Two motor drivers of an electric cart need a level mount that also takes away their heat, about 40 W each at full power. The mount hangs on the upright rear face of a steel cross beam, by three M8 threads in a row, 150 mm apart and 94 mm below the deck's underside. The drivers' seat should lie 168 mm below the deck. Behind the beam there is 430 mm of free room, and 600 mm across. Each driver weighs 1.7 kg and stands on a foot of 168 x 180 mm, with M4 screws at 156 x 140 mm; cables leave from the top. A sheet roof of 430 x 260 mm shields both from drips, on four posts with M6 screws at 380 x 194 mm. Build quantity is 100 a year.

Heat and a simple bracket point to one folded sheet: 6 mm aluminium 5052-H32, laser-cut and bent once. It conducts far better than steel and takes the bend at a 9 mm inside radius. The plate stays bare, so no paint lies under the drivers.

The floor is 400 mm wide and reaches 270 mm back from the beam, which holds both drivers side by side on 190 mm centres with the roof's posts outside them. The wall is 105 mm high and has three 9 mm holes, 80 mm above the floor's underside.

Drivers, roof and plate weigh about 8 kg. With their weight 150 mm out, the bend sees 12 N m on 2,400 mm³, or 5 MPa, so the thickness serves heat and threads more than strength. The M4 and M6 threads are cut straight into the 6 mm floor, so no nuts are needed underneath. The drivers' temperature at full power has still to be measured.

The part in FreeCAD (millimetres):

```python
"""Cooling plate.

y = 0 is the beam's rear face, x = 0 the middle M8 thread, and z = 0 the underside of the plate's floor. COOLER_Z and COOLER_BOLT_Z are the
heights of that underside and of the M8 threads above the ground; the deck's underside is at 444.
"""

import math

import FreeCAD as App
import Part
from FreeCAD import Vector

CLEAR = {3: 3.4, 4: 4.5, 5: 5.5, 6: 6.6, 8: 9, 10: 11, 12: 13.5}  # clearance holes by thread
COOLER_W = 400
COOLER_L = 270
COOLER_Z = 270
COOLER_H = 105
COOLER_T = 6
COOLER_R = 9
COOLER_BOLTS, COOLER_BOLT_Z = (-150, 0, 150), 350
DRIVER_XS = (-95, 95)
DRIVER_Y = -150
DRIVER_SCREWS = (156, 140)
BOTH = (1, -1)


def grid(across, along, at=(0, 0)):
    """The corners of a rectangle, or the ends of a line if one size is 0."""
    return list(dict.fromkeys((at[0] + i * across / 2, at[1] + j * along / 2) for i in BOTH for j in BOTH))


DRIVER_THREADS, ROOF_THREADS = [p for x in DRIVER_XS for p in grid(*DRIVER_SCREWS, (x, DRIVER_Y))], grid(380, 194, (0, -159))


def side_point(y, z):
    """A point of the section, on the plate's left side."""
    return Vector(-COOLER_W / 2, y, z)


def bend(radius, start, end):
    """A quarter turn round the centre of the bend."""
    outer = COOLER_R + COOLER_T
    middle = side_point(-outer + radius * math.sqrt(0.5), outer - radius * math.sqrt(0.5))
    return Part.Arc(start, middle, end).toShape()


outer = COOLER_R + COOLER_T
points = [
    side_point(-COOLER_L, 0),
    side_point(-outer, 0),
    side_point(0, outer),
    side_point(0, COOLER_H),
    side_point(-COOLER_T, COOLER_H),
    side_point(-COOLER_T, outer),
    side_point(-outer, COOLER_T),
    side_point(-COOLER_L, COOLER_T),
]
section = Part.Wire([
    Part.LineSegment(points[0], points[1]).toShape(),
    bend(outer, points[1], points[2]),
    Part.LineSegment(points[2], points[3]).toShape(),
    Part.LineSegment(points[3], points[4]).toShape(),
    Part.LineSegment(points[4], points[5]).toShape(),
    bend(COOLER_R, points[5], points[6]),
    Part.LineSegment(points[6], points[7]).toShape(),
    Part.LineSegment(points[7], points[0]).toShape(),
])
plate = Part.Face(section).extrude(Vector(COOLER_W, 0, 0))

holes = [
    Part.makeCylinder(CLEAR[8] / 2, 4 * COOLER_T, Vector(x, -2 * COOLER_T, COOLER_BOLT_Z - COOLER_Z), Vector(0, 1, 0))
    for x in COOLER_BOLTS
]
for x, y in DRIVER_THREADS:
    holes.append(Part.makeCylinder(4 / 2, 3 * COOLER_T, Vector(x, y, -COOLER_T)))  # M4
for x, y in ROOF_THREADS:
    holes.append(Part.makeCylinder(6 / 2, 3 * COOLER_T, Vector(x, y, -COOLER_T)))  # M6

result = plate.cut(holes)
Part.show(result)
```
